- Guides paint hoses round a 70° bend in a robot's wrist and keeps them off the gear teeth.
- Datum: the point where the two axes cross.
- On each axis a gear with a Ø70 bore turns round the liner at up to 950°/s. The bores begin 28 mm from the datum, and the teeth lie outside 35 mm radius.
- In each gear: a lip seal for a Ø68 shaft at 35 mm, then an earthing spring at 38.6 mm.
- Behind them a plastic sleeve in each gear has a Ø68.2 socket from 41 to 45.6 mm.
- Hoses need Ø65 clear and slide as the wrist turns. Static must drain to the gears.
- Grease outside, solvent inside.
- 400 a year.

Two turning gears leave a 2.5 mm gap between their bores and the hoses, and the liner has to live in it. At Ø68 outside and Ø65 inside its wall is 1.5 mm, with 1 mm free to the gears. A plastic wall that thin would wear under the seals.

It is therefore stainless 420, hardened. A curved bore cannot be turned, so the piece is investment cast round a ceramic core and tumbled smooth.

The centre line bends at 44.5 mm radius, which gives the hoses a round inner corner of 12 mm. The curve ends 31.2 mm from the datum, so seal and spring both run on straight, round legs. Those lands are ground. Each leg ends at 45 mm, 4 mm inside the sleeve's socket and 0.6 mm short of its floor. The bend itself stops the liner from turning with the gears, so it needs no fixing.

CAD program (FreeCAD, mm):

```python
"""Bend liner. Its bend keeps it from turning with the gears."""

import math

import FreeCAD as App
import Part
from FreeCAD import Vector

WRIST_BEND = 70


def sind(angle):
    return math.sin(math.radians(angle))


def cosd(angle):
    return math.cos(math.radians(angle))


def tand(angle):
    return math.tan(math.radians(angle))


def turned(profile):
    """The solid that a profile of (r, z) gives about z."""
    points = [Vector(r, 0, z) for r, z in profile]
    face = Part.Face(Part.makePolygon(points + points[:1]))
    return face.revolve(Vector(0, 0, 0), Vector(0, 0, 1), 360)


HOSE_BORE = 32.5
BEND_LINER = 34
BEND_LEG = 45
BEND_RADIUS = HOSE_BORE + 12  # of its centre line: the hoses slide over a round inner corner
BEND_START = BEND_RADIUS * tand(WRIST_BEND / 2)
MITRE = Vector(sind(WRIST_BEND / 2), 0, cosd(WRIST_BEND / 2))  # normal of the plane between the legs


def bend_solid(*leg):
    """Two straight legs and the arc between them; leg: the outside (r, z) of one, from its end on."""
    radius = leg[-1][0]
    straight = turned([(0, leg[0][1]), *leg, (radius, -BEND_START), (0, -BEND_START)])
    mirrored = straight.mirror(Vector(0, 0, 0), MITRE)
    circle = Part.Face(Part.Wire(Part.makeCircle(radius, Vector(0, 0, -BEND_START))))
    arc = circle.revolve(Vector(BEND_RADIUS, 0, -BEND_START), Vector(0, 1, 0), WRIST_BEND)
    return straight.fuse([arc, mirrored]).removeSplitter()


part = bend_solid((BEND_LINER - 0.4, -BEND_LEG), (BEND_LINER, 1.5 - BEND_LEG))
part = part.cut(bend_solid((HOSE_BORE, -BEND_LEG - 1)))

result = part.removeSplitter()
Part.show(result)
```
